Behind the scrubbing roller of a floor-washing robot, a tray must catch the litter that the roller throws back, hold at least 0.17 L, let water through, and come out to the left by hand; 150 a year. From the floor under the roller's axis, with y to the rear, the roller is 75 mm across at height 36, and the hood's rear wall stands at y 77 with a T slot at height 23: neck 4.2 mm high, head 9 mm high between y 79 and 82. The hood is 324 mm wide, open at the left and closed at the right by a plate with a flush 10 mm magnet at (y 53, height 23), and a rubber strip 2 mm thick must be held at the tray's front edge, reaching down to just above the floor, to lead litter up.

Litter needs a slope close to the roller. A 45° ramp rises from 7 mm above the floor and passes 38.9 mm from the roller's axis, 1.4 mm clear of the free tufts. Its crest is at 28 mm. Behind it the hollow holds about 593 mm² × 316 mm = 0.19 L.

A slot 2.2 mm wide in the ramp's 4.6 mm wall takes the rubber strip. It is 0.2 mm wider than the strip, so glue holds the strip in it. Nine 3 mm holes in the floor drain the water.

The tray hangs on a T rail along its back, with 0.4 mm of play in the hood's slot. A magnet in the 5 mm right end wall holds it home, and a tab at the left end takes the fingers.

The rail, the slanting slot and the hollow lie in three directions, so I print it in PA12 instead of paying for a mould with slides. Nylon stands water and knocks.

The model, in CadQuery:

```python
"""Litter tray. The roller throws litter up the ramp and into it: 0.2 L. It slides out to the left on its T, and a magnet keeps it in."""

import cadquery as cq

HEAD_X = 162
HOOD_BACK, LITTER_RAIL_Z, MAGNET_AT = 77, 23, (53, 23)


def litter_rail(length, play=0):
    """The T on the litter tray's back, or its slot with so much room."""
    middle = cq.Workplane("YZ")
    web = middle.center(HOOD_BACK + 1, LITTER_RAIL_Z).rect(4, 3.4 + 2 * play).extrude(length / 2, both=True)
    head = middle.center(HOOD_BACK + 3.5, LITTER_RAIL_Z).rect(2.2 + 2 * play, 8.2 + 2 * play).extrude(length / 2, both=True)
    return web.union(head)


end, back, top = HEAD_X - 0.5, HOOD_BACK - 0.4, 34

# the ramp's foot, x up its face; the lip's section in it
RAMP, LIP = cq.Plane(origin=(-end, 26, 7), xDir=(0, 1, 1), normal=(1, 0, 0)), (-5, 13, -3.2, -1.2)
u0, u1, v0, v1 = LIP

body = (
    cq.Workplane("YZ", origin=(-end, 0, 0))
    .polyline([(26, 7), (back, 7), (back, top), (53, top)])
    .close()
    .extrude(2 * end)
)
hollow = (
    cq.Workplane("YZ", origin=(2 - end, 0, 0))
    .polyline([(34.5, 9), (back - 2, 9), (back - 2, top), (47, top), (47, 28), (50, 24.5)])
    .close()
    .extrude(2 * end - 7)
)
lip_slot = (
    cq.Workplane(RAMP)
    .center((u0 + u1) / 2, (v0 + v1) / 2)
    .rect(u1 - u0, v1 - v0)
    .offset2D(0.1)
    .extrude(2 * end)
)
pull_tab = cq.Workplane("XY").box(16, 3, 22, centered=False).translate((-end - 16, 58, 10))
magnet = cq.Workplane("YZ", origin=(HEAD_X - 3, 0, 0)).center(*MAGNET_AT).circle(10.2 / 2).extrude(end - HEAD_X + 3)
# let the water through to the floor
drains = (
    cq.Workplane("XY", origin=(0, 0, 7))
    .pushPoints([(x, 62) for x in range(-140, 141, 35)])
    .circle(3 / 2)
    .extrude(2)
)

result = (
    body.cut(hollow)
    .union(litter_rail(2 * end))
    .cut(lip_slot)
    .union(pull_tab)
    .cut(magnet)
    .cut(drains)
)
```
